One rigid oil line along the side of a boom, please, feeding an extension cylinder. Take the centre of its rear end as datum, x forward, z up.

The rear end points aft into a straight union. The front end is at x 1,323, z −109 and points down into an elbow. Both are cutting-ring fittings for 10 mm pipe, of zinc-plated steel. Clamps hold the line at x 80, 836 and 1,222, with its axis 14.5 mm off the boom's wall. A second line runs 20 mm below and turns down at x 1,303, so stay clear of it.

Flow is 8 l/min, and the relief valve opens at 250 bar. Hoses beyond the fittings take all movement. The line is exposed to rain and knocks. Quantity: 60 a year.

The fittings settle the outside diameter at 10 mm, which leaves the wall. With 1.5 mm the hoop stress at 250 bar is 25 × 10 / (2 × 1.5) = 83 MPa, comfortable for seamless steel tube E235, which yields at 235 MPa. The 7 mm bore passes 8 l/min at 3.5 m/s, acceptable for a pressure line. The tube is bought zinc-plated, so it needs no paint under the clamps, where paint would rub off.

Stainless 304 would stand the rain better, but it doesn't suit the steel fittings: a plain steel cutting ring doesn't bite reliably into stainless pipe, which could slip out under pressure. E235 in its soft, normalised state is what these rings are made to bite into. The cut ends have no zinc, but they lie in oil inside the fittings. Where a knock goes through the zinc the pipe can rust, so such spots are touched up with zinc paint.

The route is one straight run and one right-angle bend in a single plane. It runs 1,323 mm forward and drops 109 mm, which keeps it 20 mm outside the second line all the way. The bend has a 20 mm centreline radius, twice the pipe's diameter. It leaves 89 mm of straight pipe before the elbow, enough for the nut and cutting ring.

One bend on a hand or CNC bender, then both ends are cut square and deburred.

The model, in build123d:

```python
"""Extension pipe upper."""

import math
from build123d import *

PIPE_D = 10  # zinc-plated steel E235, which the fittings' steel cutting rings bite into
PIPE_BEND = 20
PIPE_PITCH = 20
BOOM_PIPES = [[(120, 1403), (1443, 1403), (1443, 1294)], [(165, 1383), (1423, 1383), (1423, 1336)]]  # the ends are staggered, which leaves room for the spanner
CHEEK_PIPE_LINE = [(1510, 1598), (1510, 1668), (1645, 1668), (1962, 1528), (1962, 1367), (2160, 1367), (2160, 1275)]
RED_DROP_X = 2124
CHEEK_PIPE_STARTS_Z = (1565, 1608)


def polar(radius, degrees, centre=(0, 0)):
    return centre[0] + radius * math.cos(math.radians(degrees)), centre[1] + radius * math.sin(math.radians(degrees))


def bearing_to(a, b):
    return math.degrees(math.atan2(b[1] - a[1], b[0] - a[0]))


def relative(corners, origin):
    return [(c[0] - origin[0], c[1] - origin[1], *c[2:]) for c in corners]


def beside(line, distance):
    """The line that runs to the left of a line of corners."""
    ways = [bearing_to(a, b) for a, b in zip(line, line[1:])]
    turns = [(a, (b - a + 180) % 360 - 180) for a, b in zip([ways[0], *ways], [*ways, ways[-1]])]
    return [polar(distance / math.cos(math.radians(turn / 2)), way + turn / 2 + 90, p) for p, (way, turn) in zip(line, turns)]


def holes(d, *spots):
    with Locations(*spots):
        Circle(d / 2, mode=Mode.SUBTRACT)


CHEEK_PIPES = [beside(CHEEK_PIPE_LINE, PIPE_PITCH / 2), [*beside(CHEEK_PIPE_LINE, -PIPE_PITCH / 2)[:-2], *((RED_DROP_X, z) for _, z in beside(CHEEK_PIPE_LINE, -PIPE_PITCH / 2)[-2:])]]
CHEEK_PIPES = [[(line[0][0], z), *line[1:]] for line, z in zip(CHEEK_PIPES, CHEEK_PIPE_STARTS_Z)]
PIPE_LINES = dict(zip(("Extension pipe upper", "Extension pipe lower", "Vacuum pipe blue", "Vacuum pipe red"),
                      ([(x, 0, z) for x, z in relative(line, line[0])] for line in (*BOOM_PIPES, *CHEEK_PIPES))))
name = "Extension pipe upper"

line = PIPE_LINES[name]
with BuildPart() as pipe:
    with BuildLine():
        FilletPolyline(*line, radius=PIPE_BEND)
    with BuildSketch(Plane(line[0], z_dir=line[1])):
        Circle(PIPE_D / 2)
        holes(PIPE_D - 3, (0, 0))
    sweep()

result = pipe.part
```
